This beam ties together the two side walls of a small tracked vehicle, whose inner faces are 386 mm apart, and carries equipment on its top face. A mast bracket or an electronics plate is held by two M6 screws from above, 60 mm either side of mid-span, and nobody can reach underneath with a spanner. At worst the two screws press down with 600 N in all, when the vehicle lands and brakes. Motors pass 25 mm below the top face. It lives inside a damp hull, and 600 are needed a year.

Motors 25 mm below the top face leave room for a 20 mm square tube with 5 mm to spare. Plain S235 tube, 1.5 mm thick, is sawn to 386 mm and welded between the walls, then painted with them.

The screws need threads that are fitted from above, so I drill two 9 mm holes for M6 blind rivet nuts, through the top wall only. The lower wall stays whole, where the beam is in tension.

Each screw carries 300 N at 133 mm from its wall, which bends the beam with 40 N m. At the holes the section modulus is about 400 mm³, so the stress is about 100 MPa against a yield of 235.

The model, in build123d:

```python
"""Cross member."""

from build123d import *

SKIN_T = 1.5  # the vehicle's outer skin
WALL_T = 4  # side walls
RIVET_NUT_HOLE = 9
RIVET_NUT_HEAD = 1.5  # also the gap between side walls and outer skin
HULL_W = 400
WALL_X = HULL_W / 2 - SKIN_T - RIVET_NUT_HEAD  # outer face of the side walls
TUB_W = 2 * (WALL_X - WALL_T)
TUBE, TUBE_T = 20, 1.5  # cross members
TUBE_SCREW_X = 60

with BuildPart() as member:
    with BuildSketch(Plane.YZ):
        RectangleRounded(TUBE, TUBE, 2 * TUBE_T)
        RectangleRounded(TUBE - 2 * TUBE_T, TUBE - 2 * TUBE_T, TUBE_T, mode=Mode.SUBTRACT)
    extrude(amount=TUB_W / 2, both=True)
    with Locations((-TUBE_SCREW_X, 0, TUBE / 2), (TUBE_SCREW_X, 0, TUBE / 2)):
        Hole(RIVET_NUT_HOLE / 2, TUBE / 2)

result = member.part
```
